A vacuum hose of 16 mm outside diameter runs alongside a robot's 13 mm carbon rod and must be held parallel to it at two places, each by a pair of these parts, so 1200 are needed a year. Take the rod's axis as datum; the hose may lie at any distance that keeps the two from rubbing. Each place carries half of a 0.7 m free span of hose at 0.1 kg per metre, shaken at up to 100 m/s², which is about 4 N, and neither the rod's skin nor the hose may be cut or crushed.

With only 4 N to hold, the risk is damage to rod and hose, so I use acetal, a smooth and light plastic. Two equal halves make one clamp. One cut shape serves for both, the second simply turned over.

The shape is flat, so it is cut from 8 mm plate without a mould. The hose's axis lies 22 mm from the rod's, which leaves 22 − 6.5 − 8 = 7.5 mm between them. That is just enough for one M3 screw: its 3.4 mm hole keeps 1.8 mm of wall to the rod and 2.3 mm to the hose, and a single screw there closes both seats.

The seats have the nominal 13 and 16 mm diameters. Each half stops 0.6 mm short of the middle, so the screw has 1.2 mm to close and really grips. Walls round the seats are 3 mm.

The part in CadQuery (millimetres):

```python
"""Hose clip. One half of a twin clamp for rod and hose."""

import cadquery as cq

CLEAR = {3: 3.4, 4: 4.5, 5: 5.5, 6: 6.6, 8: 9, 10: 11, 12: 13.5}
ROD_D = 13
HOSE_D = 16
CLIP_T = 8
CLIP_WALL = 3
CLIP_REACH = 22
CLIP_SLIT = 1.2
CLIP_SCREW_AT = 10

CLIP_WIDE = ROD_D + 2 * CLIP_WALL
CLIP_SCREW = (CLIP_SCREW_AT, CLIP_WIDE / 2, CLIP_T / 2)

bores = (
    cq.Workplane("XY")
    .circle(ROD_D / 2)
    .moveTo(CLIP_REACH, 0)
    .circle(HOSE_D / 2)
    .extrude(CLIP_T)
)
other_half = (
    cq.Workplane("XZ", origin=(0, CLIP_SLIT / 2, 0))
    .rect(4 * CLIP_REACH, 4 * CLIP_REACH)
    .extrude(CLIP_WIDE)
)
screw = cq.Workplane("XZ", origin=CLIP_SCREW).circle(CLEAR[3] / 2).extrude(CLIP_WIDE)

result = (
    cq.Workplane("XY")
    .circle(CLIP_WIDE / 2)
    .extrude(CLIP_T)
    .moveTo(CLIP_REACH / 2, 0)
    .rect(CLIP_REACH, CLIP_WIDE)
    .extrude(CLIP_T)
    .moveTo(CLIP_REACH, 0)
    .circle(HOSE_D / 2 + CLIP_WALL)
    .extrude(CLIP_T)
    .cut(bores)
    .cut(other_half)
    .cut(screw)
)
```
